- Outer tube of an aircraft's steerable, sprung nose leg. Heights are above the ground.
- It turns ±30° in two bushes of 46.1 mm bore. The lower one's flange, at 526, takes the upward load; the upper one ends at 839.
- A piston with a 37.8 mm head slides inside it over 66 mm, under a 36 mm gas spring.
- A guide for the piston, 39 mm across and 40 long, enters from 350 and is held by 5 mm dowels at 370.
- A plug, 39 mm across, closes the top from 790 up. One 8 mm pin at 851 holds it. The same pin holds a collar of 46 mm bore round the tube, from 839 to 862, which keeps the tube from dropping out of its bushes.
- A steering collar of 54 mm bore sits at 495, with a 6 mm pin. An M8 x 1 sensor looks in from behind at 399.
- Loads: 10 kN upward, 3.7 kN m of bending at the lower bush, 60 N m of steering.
- Spray and grit. Twelve a year.

Bending at the lower bush rules here. The bush allows 46 mm outside and the piston needs 38 mm inside, so the wall is only 4 mm. 3.7 kN m on that section is about 730 MPa. Aluminium is out. Quenched and tempered 42CrMo4 gives about 900 MPa in so thin a wall, a margin of 1.2.

I turn it from tube, 512 mm long, harden it by induction where it runs, and grind it. Bare, this steel would rust in the spray, so it is nickel-plated after grinding, and baked at once to drive out hydrogen. Below the bush it grows to 54 mm. The step bears on the bush's flange and takes the 10 kN, and the 8 mm wall has metal to spare for the collar's pin and the sensor's thread.

Both ends are bored to 39 mm for guide and plug, so these seats stay separate from the running bore. The holes for the plug's pin are at the top, where bending has faded. The step's inner corner is the weak spot to watch. It lies where bending peaks: even with a 0.5 mm radius the 730 MPa would rise about 2.6 times there, to some 1,900 MPa against 900. So the corner has a smooth radius of 1.5 mm, and I ask the designer of the lower bush for a 2 mm chamfer at its mouth, or the tube would ride on the radius. The step then bears on a ring 2 mm wide, at about 31 MPa. The radius still about doubles the stress at its surface under full load, to some 1,500 MPa, so the skin of the corner yields there. The tube holds, as this steel is tough and the section as a whole stays at 730, but repeated yielding starts cracks, and how many full loads the corner stands is not known. So the tube has to be drawn from its bushes and the corner inspected for cracks in service, at set intervals and after every hard landing.

The part in OpenSCAD (millimetres):

```openscad
// Strut.

$fn = 192;

YOKE = [70, 140, 530, 835];
STRUT_D = 46;
STRUT_BORE = 38;
STRUT_SEAT = 39;
STRUT_FOOT = 350;
LINK_Z = [495, 280];
RUN = 0.06;  // play of a running fit
PRESS = 0.04;
DOWEL_GRIP = 0.02;

STRUT_LOWER = 54;
STRUT_TOP = 862;
PISTON_HEAD = [410, 515];
PLUG_FOOT = 790;
GLAND = 40;
GLAND_PIN = 5;
COLLAR_PIN = 6;
STEP_RADIUS = 1.5;  // in the step's inner corner, where bending peaks; the lower bush needs a chamfer of 2 to clear it
PLUG_PIN_Z = 851;
SENSOR = [8, 34];
SENSOR_TIP = [STRUT_BORE / 2 + 0.5, 0, PISTON_HEAD[0] - 11];  // it sees the piston's head only within 9 of full extension, in the air

shoulder = YOKE[2] - 4;
r = (STRUT_D - RUN) / 2;
big = (STRUT_LOWER + PRESS) / 2;
seat = STRUT_SEAT / 2;
bore = STRUT_BORE / 2;

eps = 1;  // overrun of a drill outside the face it enters

// A hole from the point at, along the z axis turned by turn.
module drilled(at, turn, d, depth) {
    translate(at)
        rotate(turn)
            translate([0, 0, -eps])
                cylinder(d = d, h = depth + eps);
}

// The section: radius, z.
module section() {
    polygon(concat(
        [
            [seat + 0.5, STRUT_FOOT],
            [big - 1, STRUT_FOOT],
            [big, STRUT_FOOT + 1],
            [big, shoulder]
        ],
        [for (i = [0 : 24])
            let (a = 270 - i * 90 / 24)
            [r + STEP_RADIUS * (1 + cos(a)), shoulder + STEP_RADIUS * (1 + sin(a))]],
        [
            [r, STRUT_TOP - 0.5],
            [r - 0.5, STRUT_TOP],
            [seat + 0.5, STRUT_TOP],
            [seat, STRUT_TOP - 0.5],
            [seat, PLUG_FOOT - 1],
            [bore, PLUG_FOOT - 2],
            [bore, STRUT_FOOT + GLAND + 2],
            [seat, STRUT_FOOT + GLAND + 1],
            [seat, STRUT_FOOT + 0.5]
        ]
    ));
}

difference() {
    rotate_extrude() section();

    // plug pin, through both walls
    drilled([r, 0, PLUG_PIN_Z], [0, -90, 0], 8 - DOWEL_GRIP, STRUT_D);
    // collar pin
    drilled([big, 0, LINK_Z[0]], [0, -90, 0], COLLAR_PIN - DOWEL_GRIP, 9);
    // gland pin, through both walls
    drilled([0, big, STRUT_FOOT + GLAND / 2], [90, 0, 0], GLAND_PIN - DOWEL_GRIP, STRUT_LOWER + 0.2);
    // sensor
    drilled([big, 0, SENSOR_TIP[2]], [0, -90, 0], SENSOR[0], 9);
}
```
